Fitters reach into the wet chamber of our deburring machine through an opening in its side wall, which the cell's service door covers. Between wall and door there is a gap, and spray must not get into it.

Start from the centre of the opening, on the wall's outer face. The wall is 3 mm 304 sheet, and the opening is 540 wide and 500 high, with corners of R30. When the door is shut, its inner face is 46 mm away. It carries a ring of closed-cell foam, 10 mm thick, which reaches from 530 × 490 inside to 556 × 516 outside. Press this foam to 7 mm all round. The door is hinged, so it may sit a few millimetres off.

Water with 2 % rust inhibitor and steel chips hits the part daily. Quantity: 20 a year.

Spray has to be led across 46 mm of gap to the foam on the door. A frame standing out from the wall does that, and its free edge is the sealing edge.

Its depth follows from the door: 46 − 7 = 39 mm. The inside repeats the opening, 540 × 500 with R30, so there is no step between wall and frame on which chips could catch.

I bend it from one flat bar of 304, 39 × 3 mm and about 2,040 mm long, and weld it where the ends meet. That gives a single seam, where four separate strips would need four. The steel and thickness equal the wall's, which suits the weld between them and resists the same water.

The 3 mm edge presses into the middle of the foam's 13 mm width. This leaves 5 mm on either side, so the seal still works when the door hangs a little off.

CAD program (CadQuery, mm):

```python
"""Hatch collar."""

import cadquery as cq

CHAMBER_T = 3

HATCH_W = 540
HATCH_H = 500
HATCH_R = 30
HATCH_D = 39

opening = (
    cq.Workplane("XY")
    .rect(HATCH_W, HATCH_H)
    .extrude(HATCH_D)
    .edges("|Z")
    .fillet(HATCH_R)
)

result = (
    cq.Workplane("XY")
    .rect(HATCH_W + 2 * CHAMBER_T, HATCH_H + 2 * CHAMBER_T)
    .extrude(HATCH_D)
    .edges("|Z")
    .fillet(HATCH_R + CHAMBER_T)
    .cut(opening)
)
```
